- Fixed half of a hand-held eyelash curler; 500,000 a year, for damp bathrooms.
- Datum: rivet axis. x forward, y along the rivet, z up the tool.
- Rivet: 1.9 mm shank. The lever's flats, 2.42 mm thick together, turn between this part's two bearing faces.
- Jaw: two eyes, 2.8 mm wide and 31 mm apart, fitted from the top. They slide on a line that leans 20° forward from z 24.7, between 4.6 and 12.7 mm up it, and 0.6 mm further in a full squeeze.
- Plate: end faces 28.9 mm apart and 6.8 mm tall, starting 18.1 mm up that line; lower edge tipped 22° from square to the line, front up. It takes 40 N up the line, 7 mm ahead of it.
- Link: 7.6 mm wide; comes to rest here at z 11 when fully open.
- Finger ring: teardrop, neck up, groove 2.4 mm wide with a 17.5 × 25.5 mm floor, centred at x −9.9, z −45.5. The 10 N pinch passes 44 mm from the rivet.

One end needs a loop and the other needs two guides, so I double a single 2.5 mm S355 wire: the fold is the loop and the free ends are the posts. Two strands carry the pinch at 10 × 44 / (2 × 1.53) = 144 MPa. At the fork each post bends its root with 20 × 13 / 1.53 = 170 MPa sideways. Taking the pinch's full 144 MPa fore and aft there too, that makes √(144² + 170²) = 223 MPa, under the 355 MPa yield.

At the pivot the strands are coined to cheeks 1.2 mm thick and up to 4.4 mm wide, 2.46 mm apart, with 2.0 mm holes. They run out into round wire over 2 mm, so the section doesn't change suddenly.

The posts are round and parallel and leave the eyes 0.3 mm of play before plating. Near the tips a seat is pressed into each inner side. Its slanted ledge sets the plate's height, and two low projections, 1.4 mm across, take the welds. They are coined 0.3 mm high; the program draws them at the 0.1 mm that the weld leaves. They are low enough for the eyes to pass over them. Nickel plating is there to keep off rust.

CAD program (FreeCAD, mm):

```python
"""Frame."""

import FreeCAD as App
import Part
from FreeCAD import Vector
from math import cos, radians, sin, tan

WIRE, STRAND_Y = 2.5, 1.3
FLAT_T, FLAT_W, FLAT_END_W, FLAT_EDGE_R = 1.2, 4.4, 3.8, 0.4
COAT = 0.01  # nickel; it fills the room between the pivot's four layers
LOOP_W, LOOP_L, LOOP_SLOPE = 19.8, 29.6, 23
NECK_R, LOOP_RADII = 6, (13, 11.5, 8)
JOG, JOG_R = 6, 10  # both strands step into the loop's plane
SHANK = 29.8
CHEEK_FROM, CHEEK_TO, CHEEK_RUN_OUT = -4.4, 3.7, 2
HEEL_Z, CROTCH_Z, CROTCH_R, FORK_Z, FORK_R = -7.5, 6.8, 3, 24.7, 9
POST_Y, POST_LEAN, POST_L, TIP_R = 15.5, 20, 25.6, 0.9
SEAT_Y, SEAT_D, SEAT_L = 14.55, 2.6, 8.2  # a seat is coined on each post and swells it; its ledge sets the plate's height
PIP_D, PIP_PITCH, PIP_TAPER = 1.4, 3.6, 40  # two weld projections on each seat
PIP_WELDED = 0.1  # their height after welding, as drawn here; they are coined 0.3 high
PIVOT_HOLE = 2
JAW_AT, JAW_TILT = 12.7, 2
JAW_T = 0.6
PAD_H = 4.8
PAD_BITE = 0.1
PLATE_TOP = 48.1
LEAF_Y = COAT  # inner face of the lever's flats
CHEEK_Y = LEAF_Y + FLAT_T + 2 * COAT  # inner face of the frame's cheeks
ARM_Y = CHEEK_Y + WIRE / 2  # the frame's strands at the pivot
SLANT = POST_LEAN + JAW_TILT  # of the posts to the jaw
POSTS = App.Placement(Vector(0, 0, FORK_Z), App.Rotation(Vector(0, 1, 0), POST_LEAN))
PLATE = POSTS * App.Placement(
    Vector(0, 0, JAW_AT + (JAW_T / 2 + PAD_H - PAD_BITE) / cos(radians(SLANT))), App.Rotation()
)
PLATE_H = (PLATE_TOP - PLATE.Base.z) / cos(radians(POST_LEAN))  # at the posts


def at(place, x=0, y=0, z=0):
    return place.multVec(Vector(x, y, z))


def bent_wire(points, radii, d=WIRE):
    """Round wire through the corner points, bent at each to its radius."""
    points = [Vector(*point) for point in points]
    edges, start = [], points[0]
    for before, corner, after, radius in zip(points, points[1:], points[2:], radii):
        back, ahead = (before - corner).normalize(), (after - corner).normalize()
        half = back.getAngle(ahead) / 2
        bend_from = corner + back * (radius / tan(half))
        bend_mid = corner + (back + ahead).normalize() * (radius / sin(half) - radius)
        bend_to = corner + ahead * (radius / tan(half))
        edges.append(Part.LineSegment(start, bend_from).toShape())
        edges.append(Part.Arc(bend_from, bend_mid, bend_to).toShape())
        start = bend_to
    edges.append(Part.LineSegment(start, points[-1]).toShape())
    path = Part.Wire(edges)
    section = Part.Wire(Part.makeCircle(d / 2, points[0], points[1] - points[0]))
    return path.makePipeShell([section], True, False)


def teardrop():
    """Corners (x, z) of a finger loop, starting at its neck."""
    return [(0, 0), (LOOP_W, -LOOP_W * tan(radians(LOOP_SLOPE))), (LOOP_W, -LOOP_L), (0, -LOOP_L)]


def frame_path(start):
    """The strands meet at the neck and part toward the pivot, where they straddle the lever."""
    front = [start, (0, -ARM_Y, HEEL_Z)]
    loop = [(0, -STRAND_Y, 0), (-JOG, 0, -JOG * tan(radians(LOOP_SLOPE)))]
    loop += [(-x, 0, z) for x, z in teardrop()[1:]] + [(0, 0, -JOG), (0, STRAND_Y, 0)]
    points = [*front, *((x, y, z - SHANK) for x, y, z in loop), *((x, -y, z) for x, y, z in front[::-1])]
    return points, [JOG_R, NECK_R, JOG_R, *LOOP_RADII, JOG_R, JOG_R, JOG_R]


def coined_flat(y, z, length, *rounds):
    """A flat of the strand on the -y side, from z upward. It runs out into round wire at the points given."""
    a = Vector(-FLAT_END_W / 2, -y, z)
    b = Vector(-FLAT_END_W / 2, -y, z + length)
    c = Vector(FLAT_END_W / 2, -y, z + length)
    d = Vector(FLAT_END_W / 2, -y, z)
    outline = Part.Wire([
        Part.Arc(a, Vector(-FLAT_W / 2, -y, z + length / 2), b).toShape(),
        Part.LineSegment(b, c).toShape(),
        Part.Arc(c, Vector(FLAT_W / 2, -y, z + length / 2), d).toShape(),
        Part.LineSegment(d, a).toShape(),
    ])
    flat = Part.Face(outline).extrude(Vector(0, -FLAT_T, 0))
    flat = flat.makeFillet(FLAT_EDGE_R, [edge for edge in flat.Edges if isinstance(edge.Curve, Part.Circle)])
    faces = sorted(flat.Faces, key=lambda face: face.CenterOfMass.z)
    ends = [faces[0].OuterWire, faces[-1].OuterWire]
    for end, center in zip(ends, rounds):
        circle = Part.Wire(Part.makeCircle(WIRE / 2, Vector(*center), Vector(0, 0, 1)))
        flat = flat.fuse(Part.makeLoft([end, circle], True))
    return flat


pip_h = PIP_WELDED

foot, root = ((0, -ARM_Y, z) for z in (CHEEK_FROM - CHEEK_RUN_OUT, CHEEK_TO + CHEEK_RUN_OUT))
swell = POSTS * App.Placement(Vector(0, -POST_Y, POST_L - SEAT_L), App.Rotation())
seat = PLATE * App.Placement(Vector(), App.Rotation(Vector(0, 1, 0), -SLANT))

# The post on the -y side and its arm of the fork, from the tip down
arm = bent_wire([at(swell), at(POSTS, y=-POST_Y), (0, -ARM_Y, CROTCH_Z), root], [FORK_R, CROTCH_R])

tip = Part.makeCylinder(SEAT_D / 2, SEAT_L)
tip = tip.makeFillet(TIP_R, [max(tip.Edges, key=lambda edge: edge.CenterOfMass.z)])
tip.Placement = swell
arm = arm.fuse(tip)

notch = Part.makeBox(2 * PLATE_H, WIRE, 2 * PLATE_H, Vector(-PLATE_H, -SEAT_Y, 0))
notch.Placement = seat
arm = arm.cut(notch)

for offset in (-PIP_PITCH / 2, PIP_PITCH / 2):
    pip = Part.makeCone(
        PIP_D / 2,
        PIP_D / 2 - pip_h * tan(radians(PIP_TAPER)),
        pip_h,
        at(PLATE, y=-SEAT_Y, z=PLATE_H / 2 + offset),
        Vector(0, 1, 0),
    )
    arm = arm.fuse(pip)

arm = arm.fuse(coined_flat(CHEEK_Y, CHEEK_FROM, CHEEK_TO - CHEEK_FROM, foot, root))
arm = arm.cut(Part.makeCylinder(PIVOT_HOLE / 2, 2 * ARM_Y, Vector(0, 0, 0), Vector(0, -1, 0)))

frame = bent_wire(*frame_path(foot)).fuse(arm).fuse(arm.mirror(Vector(0, 0, 0), Vector(0, 1, 0)))

result = frame
Part.show(result)
```
